- Drives a rubber track by the windows along its middle.
- Track: 72 mm pitch, cords 6 mm under the inner face, carcass 14 mm thick. Windows are 36 mm long and 18 mm wide. Guide horns leave an 18 mm lane between them.
- Thirteen pitches to one turn.
- Datum: shaft axis and the track's middle plane. The hub's flange, 110 mm across, has its face 6 mm inboard of that plane. Its seat is 69.7 mm in diameter, with six M8 threads on a 92 mm circle.
- Peak torque 520 N·m, both directions, up to 100 rpm.
- Runs in grit, mud and wet grass, which must be able to escape.
- Quantity: 40 a year.

Thirteen pitches of 72 mm put the cords at a radius of 149 mm, so the rim that carries the track's inner face has a radius of 143.

A flat plate is enough. At 12 mm it is centred on the track and has 3 mm of play each side in the lane. The teeth are 11 mm high, less than the 14 mm carcass, and taper from about 33 mm at the rim to 18 at the tip, so they enter the 36 mm windows freely.

Peak pull is 520 / 0.149 = 3.5 kN. All of it at one tooth's tip gives 19 MPa in bending, so wear decides the material: 450 HB plate, laser cut. The six bolt holes are drilled to 9 mm. Six 60 mm windows let mud fall through and leave a 21 mm rim.

CAD program (CadQuery, mm):

```python
"""Sprocket."""

import math
import cadquery as cq

TRACK_PITCH = 72
TRACK_CORD = 6
TEETH, TOOTH_ROOT, TOOTH_TIP, TOOTH_H, WHEEL_T = 13, 32, 18, 11, 12
WHEEL_R = round(TEETH * TRACK_PITCH / math.tau) - TRACK_CORD
HUB_D = 70
HUB_PCD = 92
HUB_BOLTS = 6
CLEAR = {2: 2.4, 2.5: 2.9, 3: 3.4, 4: 4.5, 5: 5.5, 6: 6.6, 8: 9, 10: 11, 12: 13.5, 16: 17.5}


def polar(radius, angle):
    return radius * math.cos(math.radians(angle)), radius * math.sin(math.radians(angle))


def ring_of(pcd, count, start=0.5):
    """Evenly spaced points of a bolt circle, the first one so many steps off +x."""
    return [polar(pcd / 2, (k + start) * 360 / count) for k in range(count)]


tooth = (
    cq.Workplane("XY")
    .polyline([
        (-2, -TOOTH_ROOT / 2 - 1),
        (TOOTH_H, -TOOTH_TIP / 2),
        (TOOTH_H, TOOTH_TIP / 2),
        (-2, TOOTH_ROOT / 2 + 1),
    ])
    .close()
    .extrude(WHEEL_T / 2, both=True)
)
teeth = (
    cq.Workplane("XY")
    .polarArray(WHEEL_R, 0, 360, TEETH)
    .eachpoint(lambda loc: tooth.val().moved(loc))
)

wheel = cq.Workplane("XY").circle(WHEEL_R).extrude(WHEEL_T / 2, both=True).union(teeth)
for d, places in ((HUB_D + 0.2, [(0, 0)]), (CLEAR[8], ring_of(HUB_PCD, HUB_BOLTS)), (60, ring_of(184, HUB_BOLTS, 0))):
    wheel = wheel.faces(">Z").workplane(origin=(0, 0, 0)).pushPoints(places).hole(d)

result = wheel
```
